This part turns a servo's arm, drives its position sensor and stops its travel. From z = 0 at the toothing's underside, an 11-tooth pinion (module 0.3, 20°) 6.0 mm away drives it up to z = 4.35, with a reduction of 2.55 and 42 N at stall. A 4 × 7 × 2 mm ball bearing starts at z = 4.8. From below comes the sensor's 1.5 mm steel shaft, to z = 5.7, with a flat leaving 1.15 mm above z = 3.1, which faces the pinion at mid-travel. The arm has a 15-tooth socket, 3.9 mm over the teeth, from z = 7.7 to 11.0, and a 2 mm self-tapping screw reaching down to z = 7.1. A track in the case, centred opposite the pinion, 230° long, 4.5 mm in outer radius and from z = 4.4 to 5.65, must limit rotation to 180°. Make 100,000 a year.

One moulding joins gear, shaft, spline and stop, so no joint between them has to carry the stall torque. Glass-filled nylon gives the 28 teeth and the stop their strength.

The teeth are 4.25 mm wide, nearly all the pinion offers. Above them a 4.7 mm shoulder and a 3.99 mm journal locate the bearing. The stop lug spans 50°, which leaves 180° in the track. It stands beside the bearing from 3.65 to 4.35 mm radius, on a foot that runs in under the bearing, and its roots are rounded at 0.1 mm.

The sensor's shaft presses into a full round bore, which takes the side load, until it bottoms at z = 5.7. The flat only turns the wiper, and two small crush ribs keep it tight. A 1.7 mm pilot for the arm's screw stops 0.8 mm above the shaft.

The underside is cored 2.2 mm deep between hub and rim to thin the section. The single gate puts the weld line behind the lug, where no tooth works.

CAD program (CadQuery, mm):

```python
"""Output gear. z = 0 is the wheel's underside.

The constants named _Z, and z in STAGES, count from the servo's underside, 17.9 mm below.
"""

from math import acos, copysign, cos, degrees, pi, radians, sin, sqrt, tan
import cadquery as cq


def step(point, distance, angle):
    """The point that lies at this distance and angle from another."""
    return point[0] + distance * cos(radians(angle)), point[1] + distance * sin(radians(angle))


EDGE_R = 0.2
LEAD_IN = 0.3
FINE_LEAD_IN = 0.15


def involute(angle):
    return tan(angle) - angle


class Stage:
    def __init__(
        self,
        module,
        angle,
        pinion,
        wheel,
        centres,
        shift,
        backlash,
        pinion_foot_r,
        pinion_tip_r,
        wheel_foot_r,
        wheel_tip_r,
        z,
        face,
    ):
        self.module = module
        self.angle = angle  # pressure angle
        self.pinion = pinion
        self.wheel = wheel
        self.centres = centres
        self.shift = shift  # of the pinion; the wheel takes what the centres leave
        self.backlash = backlash
        self.pinion_foot_r = pinion_foot_r  # where the flank runs into the round root
        self.pinion_tip_r = pinion_tip_r
        self.wheel_foot_r = wheel_foot_r
        self.wheel_tip_r = wheel_tip_r
        self.z = z  # underside of the wheel
        self.face = face

    @property
    def wheel_shift(self):
        count, alpha = self.pinion + self.wheel, radians(self.angle)
        working = acos(self.module * count * cos(alpha) / (2 * self.centres))
        return count * (involute(working) - involute(alpha)) / (2 * tan(alpha)) - self.shift


STAGES = [
    Stage(0.2, 25, 9, 22, 3.1, 0.45, 0.03, 0.8, 1.16, 2.01, 2.34, 12.65, 0.6),  # motor pinion to gear 1
    Stage(0.2, 25, 10, 44, 5.4, 0.4, 0.03, 0.89, 1.25, 4.18, 4.55, 13.55, 0.8),  # gear 1 to gear 2
    Stage(0.3, 25, 11, 30, 6, 0.3, 0.03, 1.51, 2.02, 4.1, 4.53, 14.65, 0.9),  # gear 2 to gear 3
    Stage(0.3, 25, 11, 30, 6, 0.15, 0.02, 1.5, 2, 4.1, 4.54, 15.9, 1.75),  # gear 3 to gear 4
    Stage(0.3, 20, 11, 28, 6, 0.35, 0.02, 1.55, 2.06, 4.02, 4.52, 17.9, 4.25),  # gear 4 to output gear
]
TIP_GAP = 0.15
END_PLAY = 0.05
FINE_PRESS = 0.01
SLIP = 0.01
GATE_RADII = (1.3, 2.6, 2.8, 2.8, 3.2)
GATE_SEAT_D = 0.8
GATE_SEAT_H = 0.15
GATE_COUNTS = (3, 3, 3, 3, 1)  # the output gear's only weld line lies behind its lug, where no tooth works
BEARING_BORE = 4
BEARING_Z = 22.7
BEARING_SHOULDER_D = 4.7
CORING_D, CORING_HUB_D, CORING_DEPTH = 5.2, 3.4, 2.2
KEY_RIB_Y, KEY_RIB_H = 0.4, 0.12
LUG_INNER_R, LUG_R, LUG_TOP_Z, LUG_HALF_ANGLE = 3.65, 4.35, 23.4, 25  # the stop lug stands beside the bearing
LUG_FOOT_Z, LUG_ROOT_R = BEARING_Z - END_PLAY - TIP_GAP, 0.1  # its foot runs in under the bearing to the shoulder
SPLINE_D, SPLINE_ROOT_D, SPLINE_TEETH = 3.9, 3.4, 15  # 15-tooth micro servo spline
SPLINE_Z = 25.2
SHAFT_TOP_Z = 28.9
HORN_ANGLE = 45
HORN_SCREW_PILOT, HORN_PILOT_DEPTH = 1.7, 4.5
POT_SHAFT_D = 1.5
POT_SHAFT_FLAT = 1.15
POT_FLAT_Z = 21
POT_SHAFT_TOP_Z = 23.6


def plane(z):
    return cq.Workplane("XY", origin=(0, 0, z))


def sector(z, centre, radius, half_angle):
    """A sector about the -x direction."""
    ends = [step(centre, radius, 180 + s * half_angle) for s in (-1, 0, 1)]
    return plane(z).moveTo(*centre).lineTo(*ends[0]).threePointArc(ends[1], ends[2]).close()


def teeth(stage, z=0):
    """Involute outline of a stage's wheel, with a tooth on +x and full round roots, tangent to the flanks."""
    m, alpha = stage.module, radians(stage.angle)
    count, shift = stage.wheel, stage.wheel_shift
    foot_r, top_r = stage.wheel_foot_r, stage.wheel_tip_r
    base_r, thickness = m * count / 2 * cos(alpha), m * (pi / 2 + 2 * shift * tan(alpha)) - stage.backlash / 2

    def pressure(r):
        return acos(min(base_r / r, 1))

    def half_angle(r):
        return degrees(thickness / (m * count) + involute(alpha) - involute(pressure(r)))

    half_gap = radians(180 / count - half_angle(foot_r))
    root_r = foot_r * (cos(pressure(foot_r)) - sin(half_gap)) / cos(pressure(foot_r) + half_gap)
    radii = [foot_r + (top_r - foot_r) * (k / 6) ** 1.5 for k in range(7)]
    outline = plane(z)
    for middle in (k * 360 / count for k in range(count)):
        rising = [step((0, 0), r, middle - half_angle(r)) for r in radii]
        falling = [step((0, 0), r, middle + half_angle(r)) for r in reversed(radii)]
        outline = (
            outline.spline(rising)
            .threePointArc(step((0, 0), top_r, middle), falling[0])
            .spline(falling)
            .threePointArc(
                step((0, 0), root_r, middle + 180 / count),
                step((0, 0), foot_r, middle + 360 / count - half_angle(foot_r)),
            )
        )
    return outline.close()


def serration(z, angle):
    """The output spline."""
    pitch = 360 / SPLINE_TEETH
    corners = [(SPLINE_ROOT_D, -0.4), (SPLINE_D, -0.12), (SPLINE_D, 0.12), (SPLINE_ROOT_D, 0.4)]
    points = [step((0, 0), d / 2, angle + (k + part) * pitch) for k in range(SPLINE_TEETH) for d, part in corners]
    return plane(z).polyline(points).close()


def flatted(z, diameter, across):
    """A shaft's section with one flat, on +x."""
    radius = diameter / 2
    flat_x = across - radius
    flat_y = sqrt(radius**2 - flat_x**2)
    return plane(z).moveTo(flat_x, -flat_y).lineTo(flat_x, flat_y).threePointArc((-radius, 0), (flat_x, -flat_y)).close()


def turned(points):
    """A profile of (radius, z) points revolved about the z axis."""
    return cq.Workplane("XZ").polyline(points).close().revolve(360, (0, 0, 0), (0, 1, 0))


def cored(outer_r, inner_r, depth, angle):
    """A drafted ring-shaped room whose far end is rounded into its walls."""
    lean = depth * tan(radians(angle))
    room = turned([(inner_r, 0), (outer_r, 0), (outer_r - lean, depth), (inner_r + lean, depth)])
    return room.edges(">Z").fillet(EDGE_R)


def seat(diameter, mouth_z, end_z, lead_in=FINE_LEAD_IN):
    """A plain bore with a lead-in at its mouth."""
    radius = diameter / 2
    lead_z = mouth_z + copysign(lead_in, end_z - mouth_z)
    return turned([(0, mouth_z), (radius + lead_in, mouth_z), (radius, lead_z), (radius, end_z), (0, end_z)])


def gate_seats(number):
    cone = cq.Solid.makeCone(GATE_SEAT_D / 2 + GATE_SEAT_H / 3, GATE_SEAT_D / 2, GATE_SEAT_H)
    return (
        cq.Workplane("XY")
        .polarArray(GATE_RADII[number - 1], 0, 360, GATE_COUNTS[number - 1])
        .eachpoint(lambda place: cone.moved(place), True)
    )


stage = STAGES[4]
gear = teeth(stage).extrude(stage.face)

# shoulder and journal for the bearing, whose chamfer the spline leads onto it
gear = gear.union(plane(0).circle(BEARING_SHOULDER_D / 2).extrude(BEARING_Z - END_PLAY - stage.z))
gear = gear.union(plane(0).circle((BEARING_BORE - SLIP) / 2).extrude(SPLINE_Z - stage.z))

# spline with a lead-in
lead_in_cone = cq.Solid.makeCone(
    SPLINE_ROOT_D / 2 - 0.1 + SPLINE_D,
    SPLINE_ROOT_D / 2 - 0.1,
    SPLINE_D,
    pnt=cq.Vector(0, 0, SHAFT_TOP_Z - stage.z - SPLINE_D),
)
spline = serration(SPLINE_Z - stage.z, HORN_ANGLE).extrude(SHAFT_TOP_Z - SPLINE_Z)
gear = gear.union(spline.intersect(cq.Workplane(obj=lead_in_cone)))

# stop lug on its foot, rooted in the teeth that never mesh and rounded at the root of both faces
lug = (
    sector(0, (0, 0), LUG_R, LUG_HALF_ANGLE)
    .extrude(LUG_TOP_Z - stage.z)
    .cut(plane(LUG_FOOT_Z - stage.z).circle(LUG_INNER_R).extrude(LUG_TOP_Z - LUG_FOOT_Z))
)
gear = (
    gear.union(lug)
    .edges()
    .filter(lambda e: e.geomType() == "LINE" and abs(e.Center().z - stage.face) < 1e-3)
    .fillet(LUG_ROOT_R)
)

# between hub and rim
gear = gear.cut(cored(CORING_D / 2, CORING_HUB_D / 2, CORING_DEPTH, 3))
gear = gear.cut(gate_seats(5))

# pressed on the potentiometer's shaft until its end bottoms, inside the bearing; the full round bore takes the side load
key_z, end_z = POT_FLAT_Z + TIP_GAP - stage.z, POT_SHAFT_TOP_Z - stage.z
gear = gear.cut(seat(POT_SHAFT_D - FINE_PRESS, 0, key_z, LEAD_IN))
gear = gear.cut(flatted(0, POT_SHAFT_D - FINE_PRESS, POT_SHAFT_FLAT - FINE_PRESS).extrude(end_z))

# two crush ribs keep the flat tight in a bore that comes out large; they bear only the wiper's drag
ribs = (
    plane(key_z)
    .pushPoints([(POT_SHAFT_FLAT - POT_SHAFT_D / 2, s * KEY_RIB_Y) for s in (-1, 1)])
    .polygon(4, 2 * KEY_RIB_H)
    .extrude(end_z - key_z)
)
gear = gear.union(ribs)
gear = gear.cut(seat(HORN_SCREW_PILOT, SHAFT_TOP_Z - stage.z, SHAFT_TOP_Z - HORN_PILOT_DEPTH - stage.z))

result = gear
```
